Under the cooling fan of a vacuum pump we need a carrier for the oil coil and one end of the hood, which also keeps hands out from below. Measure x from the machined face on the pump's foot toward the fan, y from the shaft's axis, and depths below that axis, in mm.

- Foot: two M6 threads at y ±45, depth 158; the face spans depths 146 to 170.
- Hood end: inner face at x 179.5, M6 screws from outside at y ±135, depth 168. A collar behind it reaches down to depth 150.5.
- Coil comb: stands at depth 180, with M6 screws from below at x 54 and 144, y 0.
- Fan guard: its foot stands at depth 180, x 20 to 40, with M6 screws from above at x 28, y ±145.
- Hood sides: y ±169.5.

The coil weighs 30 N at x 100, and the hood puts about 30 N on its end screws. Nobody can hold a nut at hood or guard. Quantity: 400 a year.

The tray hangs from two screws in the pump's foot, so I made one laser-cut and bent sheet of 5 mm mild steel. That thickness gives the four M6 threads for hood and guard five turns each, without nuts.

With 25 N of its own weight, the load at the foot is 30 N x 0.18 m + 55 N x 0.10 m = 10.9 N m. Across the rear flange, less its two holes, that gives 10,900 / 428 mm³ = 25 N/mm². The screws sit 12 mm above the lower edge of the foot's face, so each is pulled with 10,900 / 12 / 2 = 450 N.

The floor is 324 mm wide and leaves a gap of 7.5 mm to each side of the hood. It keeps this width as far as the guard's foot needs it, then narrows to 116 mm for the rear flange. The front flange stops 5.5 mm under the collar.

Cut edges are brushed to 0.25 mm, because fitters handle the sheet, and zinc keeps off rust.

The part in build123d (millimetres):

```python
"""Cooler tray. Carries the coil and the hood's end. Origin on the shaft's axis, z up; the foot's face lies at x = 44, and the fan toward -x,
so the brief's x is 44 - x here, and its depth is -z"""

from math import radians, tan
from typing import NamedTuple
from build123d import *

DRILL_POINT, RUN_OUT = 140, 3  # a blind thread is drilled so many pitches deeper
SHEET_BREAK = 0.25
CLEAR = {3: 3.4, 4: 4.5, 5: 5.5, 6: 6.6, 8: 9, 10: 11, 12: 14.5}
M6 = (6, 1)
TRAY_T, TRAY_Z, TRAY_X1, TRAY_HALVES, TRAY_SCREWS = 5, -185, 44, (162, 58), [(-45, -158), (45, -158)]
COMB_SCREWS = (-100, -10)
GUARD_FOOT_X = 24
GUARD_FEET = [(16, -145), (16, 145)]
HOOD_T = 1.5
HOOD_X0 = -137
END_SCREWS = [(-135, -168), (135, -168)]
X, Y, Z = Vector(1, 0, 0), Vector(0, 1, 0), Vector(0, 0, 1)
UP = (Align.CENTER, Align.CENTER, Align.MIN)
CUT = Mode.SUBTRACT


def facing(point, way, x_dir=None):
    """The place at a point whose z points along way."""
    return Plane(origin=point, x_dir=x_dir, z_dir=way).location


def bosses(points, way, d, length, mode=Mode.ADD):
    with Locations(*[facing(p, way) for p in points]):
        Cylinder(d / 2, length, align=UP, mode=mode)


def holes(points, way, d, depth):
    bosses(points, way, d, depth, CUT)


class Holes(NamedTuple):
    """Like holes: their mouths, the way in, diameter and full depth. They are "drilled", "reamed", "bored" or "flat" at the bottom; a thread has a pitch."""
    points: list
    way: Vector
    d: float
    depth: float
    kind: str = "drilled"
    pitch: float = 0

    @property
    def mouths(self):
        return self.points, self.way, self.d

    @property
    def is_fit(self):
        return self.kind in ("reamed", "bored")

    @property
    def drill_d(self):
        return round(self.d - (0.3 if self.is_fit else self.pitch), 1)

    @property
    def drill_depth(self):
        return self.depth + (1.5 if self.is_fit else RUN_OUT * self.pitch)

    @property
    def tip_depth(self):
        return self.drill_depth + (0 if self.kind == "flat" else self.drill_d / 2 / tan(radians(DRILL_POINT / 2)))


def tapped(points, way, thread, depth):
    return Holes(points, way, thread[0], depth, pitch=thread[1])


def drill(*sets):
    """Cuts holes as the tools leave them, with the drill's run-out and point."""
    rooms = []
    for like in sets:
        with BuildPart(mode=Mode.PRIVATE) as hole:
            Cylinder(like.d / 2, like.depth, align=UP)
            if like.tip_depth > like.depth:
                turned((0, 0), (like.drill_d / 2, 0), (like.drill_d / 2, like.drill_depth), (0, like.tip_depth))
        rooms += [facing(p, like.way) * hole.part for p in like.points]
    add(rooms, mode=CUT)


def cut_edges(sheet, t):
    """The edges in which a sheet's two sides meet its cut faces."""
    normals = {}
    for face in sheet.faces():
        for edge in face.edges():
            normals.setdefault(edge, []).append(face.normal_at(edge @ 0.5))
    return ShapeList(edge for edge, ways in normals.items() if abs(ways[0].dot(ways[-1])) < 0.5 and abs(edge.length - t) > 0.001)


def figure(*corners):
    """A polygon; a third number at a corner is its radius."""
    with BuildSketch() as outline:
        Polygon(*[c[:2] for c in corners], align=None)
        for u, v, r in [c for c in corners if len(c) == 3]:
            fillet(outline.vertices().sort_by_distance((u, v, 0))[0], r)
    return outline.sketch


def along_y(sketch, y0, y1, mode=Mode.ADD):
    """Extrudes a sketch in x and z."""
    extrude(Plane.XZ.offset(-y0) * sketch, y1 - y0, dir=Y, mode=mode)


def along_z(sketch, z0, z1, mode=Mode.ADD):
    extrude(Plane.XY.offset(z0) * sketch, z1 - z0, dir=Z, mode=mode)


def turned(*corners, at=(0, 0, 0), mode=Mode.ADD):
    """Revolves (radius, z) corners about an upright axis."""
    revolve(Pos(at) * (Plane.XZ * figure(*corners)), Axis(at, Z), mode=mode)


def tray_pressing():
    """Carries the coil and the hood's end from the cylinder's foot, and shuts the fan off from below"""
    x0, x1, t, (wide, narrow) = HOOD_X0 + HOOD_T, TRAY_X1, TRAY_T, TRAY_HALVES
    front, rear = END_SCREWS[0][1] + 12, TRAY_SCREWS[0][1] + 10
    with BuildPart() as part:
        along_y(figure((x0, front), (x0, TRAY_Z, 2 * t), (x1, TRAY_Z, 2 * t), (x1, rear), (x1 - t, rear), (x1 - t, TRAY_Z + t, t),
                       (x0 + t, TRAY_Z + t, t), (x0 + t, front)), -wide, wide)
        for side in (-1, 1):
            along_z(figure((GUARD_FOOT_X, side * wide), (GUARD_FOOT_X, side * narrow, 6), (x1, side * narrow), (x1, side * wide)), TRAY_Z, rear, CUT)
        holes([(x1, y, z) for y, z in TRAY_SCREWS], -X, CLEAR[6], t)
        holes([(x, 0, TRAY_Z) for x in COMB_SCREWS], Z, CLEAR[6], t)
    return part.part


TRAY_THREADS = [tapped([(HOOD_X0 + HOOD_T, y, z) for y, z in END_SCREWS], X, M6, TRAY_T + 2.5),
                tapped([(x, y, TRAY_Z + TRAY_T) for x, y in GUARD_FEET], -Z, M6, TRAY_T + 2.5)]

with BuildPart() as part:
    add(tray_pressing())
    chamfer(cut_edges(part, TRAY_T), SHEET_BREAK)
    drill(*TRAY_THREADS)

result = part.part
```
